- Passes the pull of one end screw into a hub, and so clamps the hub to its shaft.
- Datum: the hub's seat, which faces down, on the shaft's axis.
- Hub: aluminium. The seat lies in a 33 mm recess, round a bore that is 23 mm across at its mouth and has a 6 mm keyway.
- Shaft: ends 1 mm above the seat, with an M8 thread 17 deep.
- Screw: M8 x 20, head 13 mm across and 8 high, pulled to 11 kN.
- Washer and head together may reach 19 mm below the seat.
- Indoors, in wood dust. 500 pieces a year.

The screw's head is 13 mm across and the bore's mouth is 23, so this washer is a small bridge. A standard M8 washer, 16 mm across, would go into the bore.

The head presses at a mean radius of 5.5 mm and the seat answers at 13.1. Across a diameter that makes 11,000 / π x 7.6 = 27 N m. With a 30 mm disc, a 9 mm hole and 8 mm of thickness the stress is 27,000 / (21 x 8² / 6) = about 120 MPa, easy for C45. At 4 mm it would be four times that and the washer would yield.

The 30 mm diameter drops freely into the recess and bears on about 250 mm² of aluminium, at 44 MPa. Of the screw's 20 mm, 11 are left in the shaft's thread. Washer and head reach 16 mm below the seat. It is turned from bar and faced on both sides so that the pull is even, then zinc plated.

The model, in CadQuery:

```python
"""Hub washer, the way up it is fitted: the screw's head bears on z = 0, and the top face, z = 8, meets the hub's seat."""

import cadquery as cq

CLEARANCE = {4: 4.5, 5: 5.5, 6: 6.6, 8: 9, 10: 11}
HUB_WASHER_D, HUB_WASHER_T = 30, 8

washer = (
    cq.Workplane("XY")
    .circle(HUB_WASHER_D / 2)
    .circle(CLEARANCE[8] / 2)
    .extrude(HUB_WASHER_T)
    .edges("%CIRCLE")
    .chamfer(0.3)
)

result = washer
```
